- Carries a sprue picker's vertical arm along its beam, 75 mm a stroke.
- Datum: guide tube's axis at beam-axis height; x right, y back, z up.
- Two 16 mm shafts along y, at x ±72, z 0; ball bushes 16 × 28 × 37, rated 774 N.
- Guide tube, 20 mm, along z at the origin, in one ball bush 20 × 32 × 42.
- Upright tubes pass without touching: 32 mm at x 35, 20 mm at x −44. Their separate clamps sit on top, at z 23, with M5 screws at (20.5, 17), (51, 17), (−35, −16.5) and (−49, −16.5).
- Landing absorber M14 × 1.5, upright at y 32, taking 600 N.
- Drive rod M8 along y at x 0, z 9, its tip at y −26.
- Rails at x ±95.
- Load: 30 N along y, 790 mm below the shafts.
- 400 a year.

The tilting load sizes the carriage: 30 N × 799 mm, up to the drive rod, = 24 N m. One bush per shaft would have to take it inside its own length. Two bushes in line on the left shaft, 37 mm apart, carry 648 N each, under their 774 N. One on the right stops rotation. So the left wing is 84 mm long and the right only 47 mm, which saves weight and beam length.

It is milled from a 6061-T6 block, the three upright bores in one set-up and the two shaft bores in another, so each group stays parallel. The height of 50 mm holds the 42 mm guide bush and a circlip at each end.

The passing tubes get 1 mm on diameter, because their clamps locate them. The wall between guide bush and 32 mm tube is 2.5 mm, and 1.65 mm at the circlip grooves.

A nose at the front takes the M8 rod, and a tail at the back the absorber. The absorber has 22 mm of thread from below and a plain bore above. The sides stop 4 mm short of the rails.

CAD program (build123d, mm):

```python
"""Carriage."""

import math
from collections import namedtuple
from build123d import *

UP = (0, 0, 1)
DOWN = (0, 0, -1)
RIGHT = (1, 0, 0)
BACK = (0, 1, 0)
FRONT = (0, -1, 0)
CUT = Mode.SUBTRACT
COARSE = {3: 0.5, 4: 0.7, 5: 0.8, 6: 1, 8: 1.25, 10: 1.5, 12: 1.75, 16: 2}
LEAD = 0.5  # lead-in on seats
RAMP_ANGLE = 30
CIRCLIP = {19: (1, 20, 1.1), 28: (1.2, 29.4, 1.3), 32: (1.2, 33.7, 1.3), 52: (2, 55, 2.15)}  # DIN 472: ring, groove, groove's width
DRILL_POINT = 0.3  # of the diameter
Bore = namedtuple("Bore", "kind at way d depth through pitch ramp", defaults=(False, 0, 0))


def sunk(at, way, d, depth):
    return Bore("sink", at, way, d, depth)


def seat(at, way, d, depth, through=False):
    """A reamed or bored hole with a lead-in."""
    return Bore("seat", at, way, d, depth, through)


def tapped(at, way, d, depth, through=False, pitch=0):
    return Bore("tap", at, way, d, depth, through, pitch or COARSE[d])


def ring_groove(at, way, bore):
    return Bore("groove", at, way, CIRCLIP[bore][1], CIRCLIP[bore][2])


def tap_drill(hole):
    return round((hole.d - hole.pitch) * 20) / 20


KICK_X = 72
CARRIAGE_Z, CARRIAGE_HALF, CARRIAGE_D, LONG_WING, NOSE_Y, TAIL_Y = (-27, 23), 91, 23.5, 60.5, -38, 44
KICK_BUSH, GUIDE_BUSH = (16, 28, 37), (20, 32, 42)
CYL_X = 35
CYL_D = 32
FEED_X = -44
TUBE_D = 20
PASSAGE_PLAY = 1
KICK_CYL_Z, DAMPER_Y, DAMPER_THREAD_L = 9, 32, 22
CARRIAGE_OUTLINE = [(-CARRIAGE_HALF, -CARRIAGE_D, 2), (-12, -CARRIAGE_D, 9), (-12, NOSE_Y, 3), (12, NOSE_Y, 3), (12, -CARRIAGE_D, 9), (CARRIAGE_HALF, -CARRIAGE_D, 2), (CARRIAGE_HALF, CARRIAGE_D, 2),
                    (12, CARRIAGE_D, 9), (12, TAIL_Y, 3), (-53, TAIL_Y, 9), (-53, LONG_WING, 2), (-CARRIAGE_HALF, LONG_WING, 2)]
CARRIAGE_H = CARRIAGE_Z[1] - CARRIAGE_Z[0]
BUSH_IN, GUIDE_BUSH_IN = 5, 4  # from a face to its bush
CYL_CLAMP_SCREWS, TUBE_CLAMP_SCREWS = [(20.5, 17), (51, 17)], [(-35, -16.5), (-49, -16.5)]
KICK_RINGS = [((x, y + way[1] * BUSH_IN, 0), (0, -way[1], 0)) for x, rear in ((-KICK_X, LONG_WING), (KICK_X, CARRIAGE_D)) for y, way in ((-CARRIAGE_D, BACK), (rear, FRONT))]
GUIDE_RINGS = [((0, 0, CARRIAGE_Z[0] + GUIDE_BUSH_IN), DOWN), ((0, 0, CARRIAGE_Z[1] - GUIDE_BUSH_IN), UP)]
CARRIAGE_HOLES = [
    *[seat((x, 0, CARRIAGE_Z[1]), DOWN, d, CARRIAGE_H, True) for x, d in ((0, GUIDE_BUSH[1]), (CYL_X, CYL_D + PASSAGE_PLAY), (FEED_X, TUBE_D + PASSAGE_PLAY))],
    *[seat((x, -CARRIAGE_D, 0), BACK, KICK_BUSH[1], CARRIAGE_D + rear, True) for x, rear in ((-KICK_X, LONG_WING), (KICK_X, CARRIAGE_D))],
    *[ring_groove(at, way, KICK_BUSH[1]) for at, way in KICK_RINGS], *[ring_groove(at, way, GUIDE_BUSH[1]) for at, way in GUIDE_RINGS],
    *[tapped((x, y, CARRIAGE_Z[1]), DOWN, 5, 13) for x, y in CYL_CLAMP_SCREWS + TUBE_CLAMP_SCREWS],
    tapped((0, DAMPER_Y, CARRIAGE_Z[0]), UP, 14, DAMPER_THREAD_L, True, 1.5), sunk((0, DAMPER_Y, CARRIAGE_Z[1]), DOWN, 14.5, CARRIAGE_H - DAMPER_THREAD_L),
    tapped((0, NOSE_Y, KICK_CYL_Z), BACK, 8, 14)]
PLANES = {"x": Plane.YZ, "y": Plane.XZ, "z": Plane.XY}


def corners(outline):
    """For each corner of an outline: where its round starts, its middle, and where it ends."""
    for before, here, after in zip(outline[-1:] + outline[:-1], outline, outline[1:] + outline[:1]):
        p, r = Vector(here[:2]), here[2] if len(here) > 2 else 0
        a, b = (Vector(before[:2]) - p).normalized(), (Vector(after[:2]) - p).normalized()
        half = math.acos(max(-1, a.dot(b))) / 2
        yield (p + a * (r / math.tan(half)), p + (a + b).normalized() * (r / math.sin(half) - r), p + b * (r / math.tan(half))) if r else (p, None, p)


def profile(outline):
    """A face from corners (u, v, radius)."""
    rounds, edges = list(corners(outline)), []
    for (start, middle, end), (onward, _, _) in zip(rounds, rounds[1:] + rounds[:1]):
        if middle is not None:
            edges.append(Edge.make_three_point_arc(start, middle, end))
        if (onward - end).length > 1e-6:
            edges.append(Edge.make_line(end, onward))
    return Face(Wire(edges))


def level(axis, at):
    return PLANES[axis].offset(-at if axis == "y" else at)


def prism(outline, axis, start, end, mode=Mode.ADD):
    """Extrudes an outline along an axis; it lies in the two other axes, in the order x, y, z."""
    face = profile(outline) if isinstance(outline, list) else outline
    extrude(level(axis, start) * face, end - start, dir={"x": RIGHT, "y": BACK, "z": UP}[axis], mode=mode)


def turned(section, mode=Mode.ADD, at=(0, 0, 0), way=UP):
    """Revolves a half section of (diameter, height)."""
    face = Plane.XZ * profile([(p[0] / 2, *p[1:]) for p in section])
    revolve(Plane(at, z_dir=way) * face, Axis(at, way), mode=mode)


def lead_of(hole):
    """How much the lead-in widens the radius, and how deep it goes."""
    if hole.ramp:
        return hole.ramp, hole.ramp / math.tan(math.radians(RAMP_ANGLE))
    return (LEAD, LEAD) if hole.kind == "seat" and hole.d >= 8 else (0, 0)


def drill(holes):
    """Cuts holes. Threads are plain at their major diameter; a blind one is drilled three pitches deeper."""
    for h in holes:
        (lead, deep), over = lead_of(h), 0 if h.kind == "groove" else -0.01
        wall = ([(h.d + 2 * lead * (1 - over / deep), over), (h.d, deep)] if lead else [(h.d, over)]) + [(h.d, h.depth)]
        tip = h.depth
        if h.kind == "tap" and not h.through:
            tip = h.depth + 3 * h.pitch
            wall += [(tap_drill(h), h.depth), (tap_drill(h), tip)]
        if h.kind in ("tap", "drill") and not h.through and h.d <= 20:
            tip += DRILL_POINT * wall[-1][0]
        turned([(0, over), *wall, (0, tip)], CUT, h.at, h.way)


with BuildPart() as carriage:
    prism(CARRIAGE_OUTLINE, "z", *CARRIAGE_Z)
    drill(CARRIAGE_HOLES)

result = carriage.part
```
